The white front half of a robot's base cover has to come off forward and level while the cabin, whose underside is 298 mm above the floor, stays on. Taking the robot's centre on the floor as datum, it meets the rear half at the centre and stands over a bumper of 517 × 465 mm that ends 80 mm up. It sits on a plate of 486 × 434 mm whose top is 250 mm up, with M4 threads 25 mm ahead, 192 mm to each side, and 205 mm ahead, 75 mm to each side. Its top, 266 mm up, surrounds a lining of 330 × 340 mm centred 15 mm behind, and a 52 mm lidar 132 mm ahead. In front it holds a glued-in button cup (47 mm barrel, 51 mm rim, seat 252 mm ahead, 161 mm up) and two snap-in sonars (18 mm barrels, 21 mm rims, seats 251.2 mm ahead, 221 mm up, 17 mm to each side). Suitcases knock it. Yearly: 2,000.

ABS takes knocks and keeps a good white surface, and one moulding brings the seats, holes and screw wells with it. The wall is 3 mm with 1 degree of draft, rounded by 18 mm at the shoulder.

Four wells stand on the plate and sink the screw heads, where a hexagon key reaches them through the slot. Their holes are 4.8 mm for M4, as a long moulding shrinks a little differently each time. Nothing of the moulding hangs below the plate's top inside its outline, so the cover slides straight off.

The top leaves 0.6 mm round the lining and 1.5 mm round the lidar. At the centre it stops 0.15 mm short at half its height. This edge leans 0.6 degrees, so its foot reaches 0.8 mm past the centre and its top stops 1.1 mm short; the rear half's edge leans the same way, which keeps 0.3 mm open between them.

Button and sonars need flat seats on a curved, sloping face, so I sink them. About 1 mm of wall remains under the cup's lower rim. That is thin, but the cup's own rim backs it.

The model, in CadQuery:

```python
"""Front cover."""

import math
import cadquery as cq

WALL = 3
DRAFT = 1
SEAM = 0.6
WELL_D = 9.5  # a well that takes an M4 button head
COARSE_M4 = 4.8  # ISO 273 coarse, where a long moulding meets a drilled plate
PLATE = 4  # aluminium
BASE_PLAN = (255, 229, 520, 700, 150)
BASE_Z, BASE_TOP, BASE_R = 83, 266, 18
RIM = 110  # the top reaches this far in from the plan, past the edge of the lining
STOP_Z = 161
CUP_D = 47
CUP_RIM_D = 51
SONAR_Z, SONAR_Y, SONAR_D, SONAR_HOLE = 221, 17, 21, 18
STOP_X, SONAR_X = -252, -251.2  # their flat seats
SPLIT_GAP, SPLIT_DRAFT = 0.3, 0.6  # a hairline on each side parts the cover's halves
COVER_SCREWS = [(-x, side * y) for x, y in ((25, 192), (205, 75)) for side in (-1, 1)]  # a hexagon key reaches them in the slot
LINING_X, LINING_L, LINING_W = 15, 330, 340
CABIN_Z = 298
DECK_Z = 246  # underside
DECK_TOP = DECK_Z + PLATE
LIDAR_X = -132
LIDAR_D = 52


def tan(degrees):
    return math.tan(math.radians(degrees))


def polar(radius, degrees):
    return radius * math.cos(math.radians(degrees)), radius * math.sin(math.radians(degrees))


def turned(rows):
    """Rows (radius, z), revolved about z."""
    return cq.Workplane("XZ").polyline(rows).close().revolve(360, (0, 0), (0, 1))


def well(depth, draft=DRAFT):
    """The outside of a screw well that stands on z = 0."""
    radius = (WELL_D + 4) / 2
    return turned([(0, 0), (radius, 0), (radius + depth * tan(draft), depth), (0, depth)])


def well_bore(depth, hole, draft=DRAFT):
    return turned([(0, 0), (hole / 2, 0), (hole / 2 + WALL * tan(draft), WALL), (WELL_D / 2, WALL), (WELL_D / 2 + depth * tan(draft), depth + WALL), (0, depth + WALL)])


def front_arcs(plan):
    """The five front arcs of a rounded square with bulging sides: centre, radius, from and to."""
    half_l, half_w, end_r, side_r, corner_r = plan
    end_x, side_y = half_l - end_r, half_w - side_r
    span, to_end, to_side = math.hypot(end_x, side_y), end_r - corner_r, side_r - corner_r
    swing = math.degrees(math.acos((span**2 + to_end**2 - to_side**2) / (2 * span * to_end)))
    first = math.degrees(math.atan2(side_y, -end_x)) + swing
    dx, corner_y = polar(to_end, first)
    corner_x = end_x + dx
    second = math.degrees(math.atan2(corner_y - side_y, corner_x))
    return [
        ((0, side_y), side_r, second, 180 - second),
        ((-corner_x, corner_y), corner_r, 180 - second, 180 - first),
        ((-end_x, 0), end_r, 180 - first, 180 + first),
        ((-corner_x, -corner_y), corner_r, 180 + first, 180 + second),
        ((0, -side_y), side_r, 180 + second, 360 - second),
    ]


def skin_sector(centre, radius, start, stop):
    """The drafted wall and the rounded top edge along one arc of the plan."""
    top = radius - (BASE_TOP - BASE_Z) * tan(DRAFT)
    lean_x, lean_z = math.sin(math.radians(DRAFT)), math.cos(math.radians(DRAFT))
    leg = BASE_R / tan((90 + DRAFT) / 2)
    inner_leg = (BASE_R - WALL) / tan((90 + DRAFT) / 2)
    return (
        cq.Workplane("XZ")
        .moveTo(radius, BASE_Z)
        .lineTo(top + leg * lean_x, BASE_TOP - leg * lean_z)
        .tangentArcPoint((top - leg, BASE_TOP), relative=False)
        .lineTo(radius - RIM, BASE_TOP)
        .lineTo(radius - RIM, BASE_TOP - WALL)
        .lineTo(top - WALL - inner_leg, BASE_TOP - WALL)
        .tangentArcPoint((top - WALL + inner_leg * lean_x, BASE_TOP - WALL - inner_leg * lean_z), relative=False)
        .lineTo(radius - WALL - WALL * tan(DRAFT), BASE_Z)
        .close()
        .revolve(stop - start, (0, 0), (0, 1))
        .rotate((0, 0, 0), (0, 0, 1), start)
        .translate((centre[0], centre[1], 0))
    )


def port(place, hole, seat):
    """A hole through the front with a flat seat."""
    rows = [(0, -5), (hole / 2, -5), (hole / 2, 0), (seat / 2, 0), (seat / 2 + 2, 80), (0, 80)]
    return turned(rows).rotate((0, 0, 0), (0, 1, 0), -90).translate(place)


def cover_side():
    """All that lies before the seam of the base cover."""
    seam = [(-SPLIT_GAP / 2 + ((BASE_Z + BASE_TOP) / 2 - z) * tan(SPLIT_DRAFT), z) for z in (0, 400)]
    return cq.Workplane("XZ").polyline([*seam, (-400, 400), (-400, 0)]).close().extrude(400, both=True)


sectors = [skin_sector(*arc) for arc in front_arcs(BASE_PLAN)]
cover = sectors[0]
for sector in sectors[1:]:
    cover = cover.union(sector)
cover = cover.intersect(cover_side())

lining = (
    cq.Workplane("XY", origin=(LINING_X, 0, DECK_TOP))
    .rect(LINING_L + 2 * SEAM, LINING_W + 2 * SEAM)
    .extrude(CABIN_Z - DECK_TOP)
    .edges("|Z")
    .fillet(18 + SEAM)
)
cover = cover.cut(lining)

for x, y in COVER_SCREWS:
    cover = cover.union(well(BASE_TOP - WALL - DECK_TOP + 1).translate((x, y, DECK_TOP)))
    cover = cover.cut(well_bore(20, COARSE_M4).translate((x, y, DECK_TOP)))

# Holes with flat seats for the button cup and the two sonars.
cover = cover.cut(port((STOP_X, 0, STOP_Z), CUP_D + 0.2, CUP_RIM_D + 0.6))
for y in (-SONAR_Y, SONAR_Y):
    cover = cover.cut(port((SONAR_X, y, SONAR_Z), SONAR_HOLE, SONAR_D + 0.6))

lidar = cq.Workplane("XY", origin=(LIDAR_X, 0, DECK_TOP)).circle((LIDAR_D + 3) / 2).extrude(CABIN_Z - DECK_TOP)
cover = cover.cut(lidar)

result = cover
```
